- The long link of a robot thumb, between two parallel joints 58 mm apart. It houses the drive of the first and is the fork for the second.
- Datum: first joint's axis; x along the link, z toward the gripping side.
- Drive housing: 10 mm wide, down to z −11.7. A 2 mm fitted bolt at (x, z) (7, 3.1) and a dowel with a 3 mm head at (7, −6.5) enter from −y, as does an M1.6 screw at (7.5, −10.2).
- Its gearmotor: 12 mm diameter, x 9 to 31.5, on z −6.5. A circuit board lies over it at z 0.7 to 1.5, 9.6 mm wide, with tabs out to y 7.2.
- Second joint: a 10 mm wide module on a hexagon shaft, 3 mm across flats and 17 long, at x 58. Like the first joint, it bends from 0 to 100 degrees toward the gripping side. An M2 set screw holds the shaft from the back, at y −6.8.
- A 2 mm flat circuit passes from end to end at y 6.1.
- A cover closes the gripping side, with M1.2 screws at (15.4, 4.8) and (44.6, 2.5) on both sides.
- Peak torque: 3.0 N m at the first joint, 1.2 at the second.
- Room: 24 mm wide, back to z −16.
- 100 a year.

Two joints must stay parallel and a drive has to drop in, so the link is a channel milled from 7075-T6, open toward the gripping side, with a closed back.

It is 21 mm wide and reaches back to z −14. The channel is 10.1 mm wide for the housing and opens to 12.3 mm for the gearmotor. The floor is 2.25 mm thick under the housing and 1.35 mm under the motor.

Bolt and dowel lie 9.6 mm apart, so 3.0 N m puts 313 N on each. The wall under the bolt's head is reamed over 2.35 mm: 313 / (2 × 2.35) = 67 MPa. The dowel's seat is a short slot toward the bolt, which frees their pitch.

At x 58 the fork's hexagon stops in the far cheek, so the shaft can't pass through; a smaller pilot goes on for a punch. The circuit runs through a tunnel and a duct in the +y wall. The sides are stepped in by 1.4 mm where the cover stands on them.

CAD program (CadQuery, mm):

```python
"""Thumb link. A channel that is open toward the gripping side."""

import math
import cadquery as cq

GEAR_MODULE = 0.3  # the finest hob
WORM_D = 4
MODULE_W = 10
UNDER_WORM = 5.2  # worm's axis to the housing's bottom
FORK_PLAY = 0.02
BOLT_D = 2
BOLT_THREAD = 3
LINK_BOLT_L = 12
BOLT_SPARE = 0.2  # a reamed seat goes so far past its bolt or dowel
LONG_DOWEL_HEAD = 3
CORNER_R, LEAD_IN = 1.5, 0.3


class Size:
    """One size of joint module, and the fork that takes it."""

    def __init__(self, teeth, rear, shaft_af, drive_l, board_z, bolt, wings, seam, face):
        self.teeth = teeth
        self.rear = rear  # axis to the reducer's face
        self.shaft_af = shaft_af
        self.drive_l = drive_l  # reducer and motor
        self.board_z = board_z  # underside of the driver board
        self.bolt = bolt
        self.wings = wings  # from the reducer's face
        self.seam = seam  # axis to the root face of the link that carries the module
        self.face = face  # axis to that link's gripping face

    wheel_r = property(lambda s: s.teeth * GEAR_MODULE / 2)
    centres = property(lambda s: s.wheel_r + WORM_D / 2)
    bottom = property(lambda s: s.centres + UNDER_WORM)
    duct_roof = property(lambda s: s.board_z - WING_PLAY)
    foot = property(lambda s: (s.rear - CORNER_R, CORNER_R - s.bottom))
    dowel = property(lambda s: (s.bolt[0], -s.centres))
    cheek = property(lambda s: s.seam - 0.4)  # radius of the fork round the shaft
    cheek_top = property(lambda s: s.seam - 1)
    boss = property(lambda s: s.shaft_af / 2 + 1)  # what the flex's duct leaves round the shaft


SMALL = Size(teeth=26, rear=8, shaft_af=3, drive_l=18.5, board_z=0.2, bolt=(6.2, 2.6), wings=(2.5, 13), seam=4, face=5.8)
LARGE = Size(teeth=30, rear=9, shaft_af=3.5, drive_l=22.5, board_z=0.7, bolt=(7, 3.1), wings=(2.5, 14.5), seam=4.5, face=6.4)
REDUCER_D = 12
CHANNEL_W = MODULE_W + 0.1
MOTOR_ROOM = REDUCER_D + 0.3  # the channel is widened for the large gearmotor
EDGE_R = 3
DECK = 8  # places the fork's back corner; the cover stands at THUMB_DECK
MITRE = 2  # the mitre lowers the root's edge, so that the first joint can close to 100 degrees
MILL_R = 2.2  # inside corners
SHAFT_L, SHAFT_CHAMFER = 17, 0.2  # it stops on its chamfer where the far cheek's hexagon ends
BOLT_SEAT, BOLT_HEAD_HOLE = 7.4, 3.3  # middle plane to the underside of the bolt's head
BOLT_TAPPED, BOLT_DRILLED = 0.55, 1.1  # past the bolt's tip
DOWEL_PLAY = 0.02
DUCT_Y, DUCT_R, DUCT_W = 7.4, 1.5, 3.04  # the flex lies in the +Y wall, in a duct that opens to the gripping side at the board and to the back at the fork
WING_PLAY = 0.2
WING_ROOM = 1
CRADLE_Z, CRADLE_ANGLE = -1.5, 60  # the foot of the ramps, and their slope
FORK_CRADLE = 4.9
TAB_T = 1.4
SET_SCREW_D, SET_SCREW_SUNK = 2, 6.5
THUMB_L, THUMB_W, THUMB_BACK, THUMB_DECK = 58, 21, 14, 2.5
THUMB_POCKET_W, THUMB_POCKET_R, THUMB_WING_FLOOR = 16.6, 3.2, -2
THUMB_TUNNEL_FLOOR, THUMB_MOUTH = -11, (-2, 1)  # the flex bows in the tunnel, and is bedded in its mouth
THUMB_FOOT_SCREW_SUNK = 0.3
THUMB_LUG = (19, 7)  # reach and height of the lugs under the cover
THUMB_TAB = [(20.5, -THUMB_DECK), (23, 1.2), (37, 1.2), (41, -THUMB_DECK)]
THUMB_SCREWS = [(15.4, 4.8), (44.6, 2.5)]
THUMB_FRONT_LUG = (43, 46.5, 3.9)  # its ends and its top
M1_2, M1_6 = (1.2, 2.4, 0.72), (1.6, 3, 0.96)
COARSE = {1.2: 0.25, 1.6: 0.35, 2: 0.4, 3: 0.5, 4: 0.7}


def contour(*corners):
    """A polygon; a corner (u, v, r) is rounded."""
    points = [corner[:2] for corner in corners]
    sketch = cq.Sketch().polygon(points + points[:1])
    for u, v, r in (corner for corner in corners if len(corner) > 2):
        sketch = sketch.reset().vertices(cq.selectors.NearestToPointSelector((u, v, 0))).fillet(r)
    return sketch.reset()


def panel(u0, u1, v0, v1, r=0):
    """A rectangle between those limits."""
    sketch = cq.Sketch().push([((u0 + u1) / 2, (v0 + v1) / 2)]).rect(u1 - u0, v1 - v0).reset()
    return sketch.vertices().fillet(r).reset() if r else sketch


def along_x(sketch, x0, x1):
    """Extrudes a sketch in (y, z)."""
    return cq.Workplane("YZ", origin=(x0, 0, 0)).placeSketch(sketch).extrude(x1 - x0)


def along_y(sketch, y0, y1):
    """Extrudes a sketch in (x, z)."""
    return cq.Workplane("XZ", origin=(0, y0, 0)).placeSketch(sketch).extrude(y0 - y1)


def along_z(sketch, z0, z1):
    """Extrudes a sketch in (x, y)."""
    return cq.Workplane("XY", origin=(0, 0, z0)).placeSketch(sketch).extrude(z1 - z0)


BOLT_TIP = LINK_BOLT_L + BOLT_THREAD - BOLT_SEAT
MOTOR_ROOM_END = LARGE.rear + LARGE.drive_l + MILL_R


def duct_plan(x0, x1):
    return panel(x0, x1, DUCT_Y - DUCT_W, DUCT_Y, DUCT_R)


def boss_flat(s):
    """The boss round a shaft is eight-sided toward the back: half the length of one side."""
    return s.boss * math.tan(math.pi / 8)


def ramp(x, z, run, rise):
    """The duct's end along a slope that has its foot there."""
    plan = duct_plan(*sorted((x, x + math.copysign(DUCT_W, run)))).faces().val()
    return cq.Solid.extrudeLinear(plan.translate(cq.Vector(0, 0, z)), cq.Vector(run, 0, rise))


def cradle_run(z):
    """How far a cradle has run from its foot at that height."""
    return (z - CRADLE_Z) / math.tan(math.radians(CRADLE_ANGLE))


FORK_CRADLE_TOP = -0.3  # above it the duct ends square


def fork_duct(s, start, x, back, roof):
    """The room in the +Y cheek in which the flex loops behind the shaft at x. Before it the duct rises to that roof over a cradle."""
    r, flat, end, cradle, run = s.boss, boss_flat(s), x + 2 * s.cheek, x - FORK_CRADLE, cradle_run(FORK_CRADLE_TOP)
    return (
        along_z(duct_plan(start, end), -back, -r)
        .union(along_z(duct_plan(start, x - flat - r - CRADLE_Z), -r, CRADLE_Z))
        .union(along_z(duct_plan(x + r, end), -r, s.cheek))
        .union(ramp(x - flat, -r, -r - CRADLE_Z, r + CRADLE_Z))
        .union(ramp(x + flat, -r, r - flat, r - flat))
        .union(along_z(duct_plan(start, cradle - run), CRADLE_Z, roof))
        .union(ramp(cradle, CRADLE_Z, -run, FORK_CRADLE_TOP - CRADLE_Z))
    )


SET_SCREW_Y = (CHANNEL_W + SHAFT_L) / 4

THUMB_END = THUMB_L + SMALL.cheek
THUMB_LEDGE, THUMB_FLOOR, THUMB_FLOOR_END = -LARGE.bottom - 0.05, -LARGE.centres - MOTOR_ROOM / 2, THUMB_L - 8
THUMB_DUCT, THUMB_TUNNEL_END = THUMB_L - 9, LARGE.rear  # where the fork's duct begins, and where the tunnel narrows to a mouth for the flex
THUMB_WING = (LARGE.rear + LARGE.wings[0] - WING_ROOM, THUMB_LUG[0] + 8)


def thumb_parting():
    """What the cover takes of the thumb link's sides: all above the deck and its tab."""
    (x0, z0), (x1, z1), (x2, z2), (x3, z3) = THUMB_TAB
    return contour((-5, z0), (x0, z0, MILL_R), (x1, z1, 1), (x2, z2, 1), (x3, z3, MILL_R), (70, z3), (70, 20), (-5, 20))


s, half, (lug, lug_top) = LARGE, THUMB_W / 2, THUMB_LUG
tab_top, floor, (foot_x, foot_z), (front, front_end, front_top) = THUMB_TAB[1][1], THUMB_FLOOR, s.foot, THUMB_FRONT_LUG

part = along_y(
    contour((s.seam, -THUMB_BACK), (THUMB_FLOOR_END, -THUMB_BACK), (THUMB_END - 0.5, -DECK + 0.8, 2), (THUMB_END, 0),
            (THUMB_END, SMALL.cheek_top, SMALL.cheek_top - 0.05), (front_end + 1.5, SMALL.cheek_top, MILL_R),
            (front_end, front_top), (front, front_top), (front - 2, tab_top, MILL_R), (lug + 3, tab_top, MILL_R), (lug - 1, lug_top, 2),
            (s.seam + lug_top - s.face + MITRE + 2, lug_top), (s.seam, s.face - MITRE - 0.3)),
    -half, half)
part = part.intersect(along_x(contour((-half, 10), (-half, -THUMB_BACK, EDGE_R), (half, -THUMB_BACK, EDGE_R), (half, 10)), 0, 70))

part = (
    part.cut(along_z(panel(0, 70, -CHANNEL_W / 2, CHANNEL_W / 2), THUMB_LEDGE, 10))
    .cut(along_z(panel(lug, 70, -CHANNEL_W / 2, CHANNEL_W / 2), floor, 10))
    .cut(along_z(panel(LARGE.rear - 0.2, MOTOR_ROOM_END, -MOTOR_ROOM / 2, MOTOR_ROOM / 2, MILL_R), floor, 10))
    .cut(along_z(panel(lug + 2, front - 1, -THUMB_POCKET_W / 2, THUMB_POCKET_W / 2, THUMB_POCKET_R), floor, 10))
    .cut(along_z(panel(MOTOR_ROOM_END, THUMB_FLOOR_END + 2, -DUCT_Y, DUCT_Y, THUMB_POCKET_R), floor, 10))
    .cut(along_x(panel(DUCT_Y - DUCT_W, DUCT_Y, THUMB_TUNNEL_FLOOR, THUMB_MOUTH[1], DUCT_R - 0.1), 0, THUMB_TUNNEL_END))
    .cut(along_x(panel(DUCT_Y - DUCT_W, DUCT_Y, *THUMB_MOUTH, DUCT_R - 0.1), 0, THUMB_WING[0] + DUCT_R))
    .cut(along_z(duct_plan(*THUMB_WING), THUMB_WING_FLOOR, 10))
    .cut(fork_duct(SMALL, THUMB_DUCT, THUMB_L, THUMB_BACK, s.duct_roof))
)
for side in (-1, 1):
    part = part.cut(along_y(thumb_parting(), side * (half - TAB_T), side * half))
part = part.cut(cq.Workplane("XZ", origin=(0, half, 0)).pushPoints(THUMB_SCREWS).circle(M1_2[0] / 2).extrude(THUMB_W))

# For the fitted bolt: its head is sunk in the -Y wall, which is reamed.
bolt_x, bolt_z = s.bolt
part = part.copyWorkplane(cq.Workplane("XZ", origin=(bolt_x, -half, bolt_z))).cboreHole(BOLT_D, BOLT_HEAD_HOLE, half - BOLT_SEAT, half)

# Its thread is blind, in the +Y wall.
thread = cq.Workplane("XZ", origin=(bolt_x, 0, bolt_z))
part = part.copyWorkplane(thread).hole(M1_6[0], BOLT_TIP + BOLT_TAPPED)
part = part.copyWorkplane(thread).hole(M1_6[0] - COARSE[M1_6[0]], BOLT_TIP + BOLT_DRILLED)

# The short slot that a dowel enters end on.
dowel_x, dowel_z = s.dowel
dowel_w = LONG_DOWEL_HEAD + DOWEL_PLAY
part = part.cut(cq.Workplane("XZ", origin=(dowel_x, 0, dowel_z)).slot2D(2 * BOLT_SPARE + dowel_w, dowel_w, 90).extrude(half))

# A clearance hole with its 90 degree seat. Under the surface, the seat's cone is cut deeper.
part = part.copyWorkplane(cq.Workplane("XZ", origin=(foot_x, -half, foot_z))).cskHole(
    M1_6[0] + 0.1, M1_6[1] + 0.2 + 2 * THUMB_FOOT_SCREW_SUNK, 90, half)

# The hexagon for the next module's shaft, broached from -Y as far as its stop; the pilot goes on, for a punch.
mouth = half - TAB_T
part = part.cut(
    cq.Workplane("XZ", origin=(THUMB_L, -mouth, 0))
    .polygon(6, (SMALL.shaft_af + FORK_PLAY) / math.cos(math.pi / 6))
    .extrude(-(mouth + SHAFT_L / 2 - SHAFT_CHAMFER))
)
part = part.copyWorkplane(cq.Workplane("XZ", origin=(THUMB_L, 0, 0))).hole(SMALL.shaft_af, mouth)

# The chamfer at the mouth of the bore.
lead_r = (SMALL.shaft_af + LEAD_IN) / 2
part = part.cut(cq.Solid.makeCone(lead_r + LEAD_IN, lead_r - LEAD_IN, 2 * LEAD_IN, cq.Vector(THUMB_L, -mouth, 0), cq.Vector(0, 1, 0)))

# The set screw comes up to the shaft from the back.
part = part.copyWorkplane(cq.Workplane("YX", origin=(THUMB_L, -SET_SCREW_Y, -THUMB_BACK))).cboreHole(
    SET_SCREW_D, SET_SCREW_D + 0.2, THUMB_BACK - SET_SCREW_SUNK, THUMB_BACK)

result = part
```
